On a soft polypropylene wheel band, 70 mm wide and 1 mm thick, four wire anchors are each clamped by two M2×6 screws, 29 mm either side of the band's middle plane. At one anchor the band's own ends overlap and make it 2 mm thick; this part must bring each of the other three to the same thickness and stiffen it, on a flat 6 mm long round the band, under a line pull of 4 N in use and 24 N if a winch stalls. All four anchors use the same screws and the same stack on the band, a 1.2 mm wire between two 0.3 mm washers under a 1.6 mm nut, and 15 parts are needed a year.

A strip of 1 mm polypropylene, like the band itself, gives the overlap's thickness, so one length of screw suits all four anchors. Held only by its screws, it stiffens the flat less than a welded overlap does. The clamped stack of band, strip, two washers, 1.2 mm wire and nut is 5.4 mm, and the 6 mm screw passes through it.

The strip is 6 mm wide, the length of the flat; any wider and it would lie on the curved part of the band. It is 66 mm long, which stops it 2 mm short of each rim and leaves 4 mm beyond each screw. Two 2.2 mm holes, 58 mm apart, clear the screws. It is laser-cut flat in one pass, holes included, and needs no bending.

The part in CadQuery (millimetres):

```python
"""Anchor doubler."""

import cadquery as cq

SHELL_W = 70
SHELL_T = 1
SEAT = 6  # flat under each anchor, and length of the lap
ANCHOR_Y = SHELL_W / 2 - 6
ANCHOR_HOLE = 2.2
DOUBLER_L, DOUBLER_T = SHELL_W - 4, SHELL_T  # strip under the bail of each anchor that has no lap

doubler = (
    cq.Workplane("XY")
    .rect(SEAT, DOUBLER_L)
    .extrude(DOUBLER_T)
    .pushPoints([(0, side * ANCHOR_Y) for side in (-1, 1)])
    .circle(ANCHOR_HOLE / 2)
    .cutThruAll()
)

result = doubler
```
